A disc magnet, 4 mm across, 1.5 mm thick and magnetised across its diameter, must turn with a servo's 3.00 mm steel spindle so that a chip below can read the angle. Take the underside of the spindle's ball bearing as zero: the spindle ends 1.6 mm below it with a 0.3 mm chamfer, the magnet's lower face belongs 3.4 mm below it, and the case surrounds the first 0.8 mm with a bore of 7.2 mm, where grease should be held back. The holder also has to keep the bearing's inner ring (4.5 mm outside; the outer ring starts at 6.8 mm) against a collar on the spindle's other side, and must not draw off the magnet's field. Make 5,000 a year.

Steel would lead the field away from the chip, so the cup is brass, turned with pocket and bore in one holding to keep the magnet on the axis.

The bore is reamed to 2.98 mm, 0.02 under the spindle, and grips over a little more than 1 mm. The cup is pressed up until it meets the inner ring, whose face also squares it. It is 3.4 mm high, which puts the magnet's face in place without adjustment.

Outside it measures 6.8 mm. That leaves a 0.2 mm gap in the case's bore to hold the grease, and with its edge chamfered it stays off the outer ring.

The pocket is 4.03 mm across and 1.5 deep, for gluing. Its shoulder, about 0.5 mm wide, stops the magnet 0.3 mm short of the spindle.

CAD program (FreeCAD, mm):

```python
"""Magnet cup. Pressed up the spindle, still empty, until it clamps the lower bearing's inner ring against the collar; the ring's face holds it square.
Drawn upward from its lower face, which lies 3.4 below the bearing's underside; RECESS_Z, LOWER_BEARING_Z0 and CUP_Z are heights above the servo's underside."""

import FreeCAD as App
import Part
from FreeCAD import Vector

LEAD_IN, THIN_LEAD_IN = 0.3, 0.15  # chamfers on the outer edges, and on the mouths of bore and pocket
CUP_FIT = 0.02
SLIP = 0.03
RECESS_Z = 13.5
SPINDLE_D = 3

LOWER_BEARING_Z0 = RECESS_Z - 3
CUP_D, CUP_Z, MAGNET_D, MAGNET_H = 6.8, (7.1, LOWER_BEARING_Z0), 4, 1.5  # about 70 mT in the angle sensor, 1.05 below
UP = Vector(0, 0, 1)
DOWN = Vector(0, 0, -1)


def seat(d, depth, direction, lead):
    """What a bore with a lead-in takes away; its mouth is at the origin, and it goes UP or DOWN from there."""
    bore = Part.makeCylinder(d / 2, depth, Vector(0, 0, 0), direction)
    mouth = Part.makeCone(d / 2 + lead, d / 2, lead, Vector(0, 0, 0), direction)
    return bore.fuse(mouth).removeSplitter()


height = CUP_Z[1] - CUP_Z[0]
cup = Part.makeCylinder(CUP_D / 2, height)
cup = cup.makeChamfer(LEAD_IN, [e for e in cup.Edges if isinstance(e.Curve, Part.Circle)])
cup = cup.cut(seat(SPINDLE_D - CUP_FIT, height, DOWN, THIN_LEAD_IN).translated(Vector(0, 0, height)))
cup = cup.cut(seat(MAGNET_D + SLIP, MAGNET_H, UP, THIN_LEAD_IN))

result = cup.removeSplitter()
Part.show(result)
```
